Design the tie that holds up the front of a hanging shelf or cabinet, eight to a wall unit and 2400 a year. Its upper end turns on a 7.8 mm steel pin, in a gap of 6.6 mm between the post and the pin's head. From the pin's centre, the shelf's top face lies 155 mm below, and the hole for the tie 165 mm ahead and 5.7 mm toward the middle of the shelf. In that hole sits a nut with an M6 thread from 8 to 16 mm below the shelf's top, and a 6.1 mm plain bore above it; the nut must be able to raise the shelf by 3 mm. A full shelf hangs 58 N on each tie, and a hand leaned on the corner makes that 180 N. The tie is in plain view in a living room.

With the pin and the hole given, one bent rod does the whole job. It slopes down at about 39 degrees, then turns upright 32 mm above the board, so that it enters the nut squarely.

That bend sets the diameter. It stands about 22 mm off the straight line from pin to hole. At 180 N the pull along that line is 263 N, and 263 × 22 / 20.2 gives 286 MPa in a 5.9 mm rod. Half-hard brass just stands this; a 5 mm rod would see about 470 MPa. The nut's bore also steadies the rod, which helps.

The eye wraps 190 degrees round the pin, with 8.1 mm inside and a 12 mm tail, and has 0.7 mm of side play in its gap. The lower end reaches 16 mm into the board. Its M6 thread is 11 mm long: 8 mm engaged and 3 mm for levelling. The rod is threaded, bent over a 12 mm centre-line radius, curled and polished.

The model, in FreeCAD:

```python
"""Short hanger."""

import FreeCAD as App
import Part
from FreeCAD import Vector
from math import asin, atan2, cos, degrees, hypot, radians, sin, tan

POST_X = 427
POST_W = 36
PITCH = 44
BOARD = 18
REAR = 15
SHELF_D = 220
ROD = 5.9
ROD_UP, ROD_SET, BEND_R = 32, 40, 12             # the upright end: its height, and place behind the front edge
ROD_X = 400                                      # clear of the cabinet's mitre, with room for a key
SHORT_RISE, LONG_RISE = 4, 6                     # holes from a board's supports up to its pins
ROD_IN = 16
EYE_R, EYE_WRAP, EYE_TAIL, EYE_GAP = 7, 190, 12, 6.6   # the eye hooks round its pin, and is free behind the head
LUG_FLAT = 3
INNER_X = POST_X - POST_W / 2
EYE_X = INNER_X - EYE_GAP / 2
LUG_DROP = BOARD + LUG_FLAT
SHORT_REACH = SHELF_D - REAR - ROD_SET


def hanger_sizes(reach):
    """From the pin to the upright end, the pin's height over the board, and the slope."""
    span, rise = hypot(reach, EYE_X - ROD_X), (SHORT_RISE if reach == SHORT_REACH else LONG_RISE) * PITCH - LUG_DROP
    return span, rise, degrees(atan2(rise - ROD_UP, span) + asin(EYE_R / hypot(span, rise - ROD_UP)))


def on_circle(center, radius, angle):
    """The point of a circle at an angle in degrees."""
    return center + Vector(0, radius * cos(radians(angle)), radius * sin(radians(angle)))


reach = SHORT_REACH

span, rise, angle = hanger_sizes(reach)
wrap, end = 90 + angle - EYE_WRAP, Vector(0, -span, -rise - ROD_IN)
bend = Vector(0, -span + BEND_R, ROD_UP - rise - BEND_R * tan(radians(90 - angle) / 2))   # centre of the bend
eye = Vector(0, 0, 0)

bend_start = Vector(0, -span, bend.z)
bend_end = on_circle(bend, BEND_R, 90 + angle)
eye_start = on_circle(eye, EYE_R, 90 + angle)
eye_end = on_circle(eye, EYE_R, wrap)
tail_end = on_circle(eye_end, EYE_TAIL, angle - EYE_WRAP)

path = Part.Wire([
    Part.LineSegment(end, bend_start).toShape(),
    Part.Arc(bend_start, on_circle(bend, BEND_R, 135 + angle / 2), bend_end).toShape(),
    Part.LineSegment(bend_end, eye_start).toShape(),
    Part.Arc(eye_start, on_circle(eye, EYE_R, 90 + angle - EYE_WRAP / 2), eye_end).toShape(),
    Part.LineSegment(eye_end, tail_end).toShape(),
])
profile = Part.Wire([Part.Circle(end, Vector(0, 0, 1), ROD / 2).toShape()])
rod = path.makePipeShell([profile], True, False)

result = rod
Part.show(result)
```
